A ball nut pushes a linear axis's table with 650 N in either direction through this part, of which 1,500 are made a year. Taking the nut flange's contact face as y 0 and the screw's axis as centre, the nut's body is 23 mm in diameter and 25 mm long towards −y, its flange is 28 × 25 mm with M3 screws at (±11, ±9.5), and the 12 mm screw carries on behind; the table's seat lies 12.6 mm above the axis, with M4 threads at x ±9.5, y −32 and −53 and 3 mm dowels at x 0, y −30 and −55 standing 4 mm out. Cheeks 29 mm apart stand on both sides, and a fixed rail lies 13 mm below the axis.

With 0.5 mm of air at each side and below, the part is simply as wide as the flange, 28 mm, and reaches 12.5 mm below the axis. It is sawn from a 6063-T6 extrusion that already has the 13 mm passage for the screw, and milled in three set-ups.

The head is 27 mm long and bored 23 mm for the nut's body. Behind it the tail is cut back to 8 mm below the axis, so the M4 heads fit above the rail.

Four M4 screws at 2.8 N m clamp with about 3,500 N each. At friction 0.15 they hold 2,100 N, three times the thrust.

The dowel near the nut has a round hole and sets the position. The tail's has a slot 3.02 × 3.5 mm that only stops rotation, so the dowels' distance needn't match. Both holes step down to 2.8 mm, which keeps a loose dowel off the screw.

The part in OpenSCAD (millimetres):

```openscad
// Nut holder. Takes the ball nut's body and flange, and hangs under the table.
// The flange's face lies at y = 0, the screw's axis at x = 0, z = 28.5.

$fn = 96;
eps = 0.01;

SCREW_Z = 28.5;
PITCH = [[3, 0.5], [4, 0.7], [5, 0.8], [6, 1], [8, 1.25]];
CLEARANCE = [[3, 3.4], [4, 4.5]];
DRILL_POINT = 118;
LEAD_IN = 0.3;
DOWEL_D = 3;
DOWEL_DEPTH = 4.5;
DOWEL_PILOT_D = 2.8;
NUT_D = 23;
FLANGE_W = 28;
FLANGE_H = 25;
NUT_HOLES = [for (x = [-11, 11], z = [-9.5, 9.5]) [x, z]];
HOLDER_L = 58;
HOLDER_W = FLANGE_W;
HOLDER_HEAD_L = 27;
FLANGE_GAP = 0.1;  // between the table's seat and the top of the nut's flange
HOLDER_TOP = SCREW_Z + FLANGE_H / 2 + FLANGE_GAP;
HOLDER_BOTTOM = SCREW_Z - FLANGE_H / 2;
HOLDER_TAIL_Z = 20.5;
HOLDER_BORE_DEPTH = 25.5;
HOLDER_PASSAGE_D = 13;
HOLDER_SCREWS = [for (y = [-53, -32], x = [-9.5, 9.5]) [x, y]];
HOLDER_DOWELS = [[0, -55], [0, -30]];  // the tail's dowel only keeps the holder from turning; the one by the nut places it
HOLDER_SLOT_W = DOWEL_D + 0.02;  // for the tail's dowel, so that their distance is free; width +-0.01
HOLDER_SLOT_L = 3.5;
HOLDER_SINK_D = 7.5;
HOLDER_SCREW_Z = 22.2;
HOLDER_CORNER_R = 1;
FLANGE_THREAD = 9;

function point_of(d) = d / 2 / tan(DRILL_POINT / 2);

// How deep a blind hole is drilled for a thread of that length.
function pilot_depth(size, thread) =
    round(10 * (thread + 1.5 * lookup(size, PITCH) + 0.15)) / 10;

// A flat-bottomed bore below z = 0, with its lead-in.
module bored(d, depth, lead_in = LEAD_IN) {
    rotate_extrude()
        polygon([
            [0, eps],
            [d / 2 + lead_in + eps, eps],
            [d / 2, -lead_in],
            [d / 2, -depth],
            [0, -depth]
        ]);
}

// A blind metric thread below z = 0.
module tapped(size, thread) {
    core = size - lookup(size, PITCH);
    depth = pilot_depth(size, thread);
    rotate_extrude()
        polygon([
            [0, eps],
            [size / 2, eps],
            [size / 2, -thread],
            [core / 2, -thread],
            [core / 2, -depth],
            [0, -depth - point_of(core)]
        ]);
}

// A blind slot along y below z = 0, with its lead-in.
module dowel_slot(length, width) {
    travel = (length - width) / 2;
    hull()
        for (y = [-travel, travel])
            translate([0, y, -DOWEL_DEPTH])
                cylinder(d = width, h = DOWEL_DEPTH + eps);
    hull()
        for (y = [-travel, travel])
            translate([0, y, -LEAD_IN])
                cylinder(r1 = width / 2, r2 = width / 2 + LEAD_IN + eps, h = LEAD_IN + eps);
}

// The holder's outline across the axis, with its lower corners rounded.
module section() {
    hull() {
        for (side = [-1, 1])
            translate([side * (HOLDER_W / 2 - HOLDER_CORNER_R), HOLDER_BOTTOM + HOLDER_CORNER_R])
                circle(r = HOLDER_CORNER_R);
        translate([-HOLDER_W / 2, SCREW_Z])
            square([HOLDER_W, HOLDER_TOP - SCREW_Z]);
    }
}

difference() {
    rotate([90, 0, 0])
        linear_extrude(HOLDER_L)
            section();

    // Space under the tail
    translate([-HOLDER_W / 2 - eps, -HOLDER_HEAD_L - HOLDER_L, 0])
        cube([HOLDER_W + 2 * eps, HOLDER_L, HOLDER_TAIL_Z]);

    // Nut, screw passage and flange screws
    translate([0, 0, SCREW_Z])
        rotate([-90, 0, 0]) {
            bored(NUT_D, HOLDER_BORE_DEPTH);
            translate([0, 0, -HOLDER_L - eps])
                cylinder(d = HOLDER_PASSAGE_D, h = HOLDER_L + 2 * eps);
            for (p = NUT_HOLES)
                translate(p)
                    tapped(3, FLANGE_THREAD);
        }

    // Screws up into the table
    for (p = HOLDER_SCREWS)
        translate([p.x, p.y, HOLDER_TAIL_Z - eps]) {
            cylinder(d = lookup(4, CLEARANCE), h = HOLDER_TOP - HOLDER_TAIL_Z + 2 * eps);
            cylinder(d = HOLDER_SINK_D, h = HOLDER_SCREW_Z - HOLDER_TAIL_Z + eps);
        }

    // Dowels
    translate([0, 0, HOLDER_TOP]) {
        translate(HOLDER_DOWELS[0])
            dowel_slot(HOLDER_SLOT_L, HOLDER_SLOT_W);
        translate(HOLDER_DOWELS[1])
            bored(DOWEL_D, DOWEL_DEPTH);
    }
    for (p = HOLDER_DOWELS)  // the step keeps a loose dowel off the screw
        translate([p.x, p.y, SCREW_Z])
            cylinder(d = DOWEL_PILOT_D, h = HOLDER_TOP - SCREW_Z + eps);
}
```
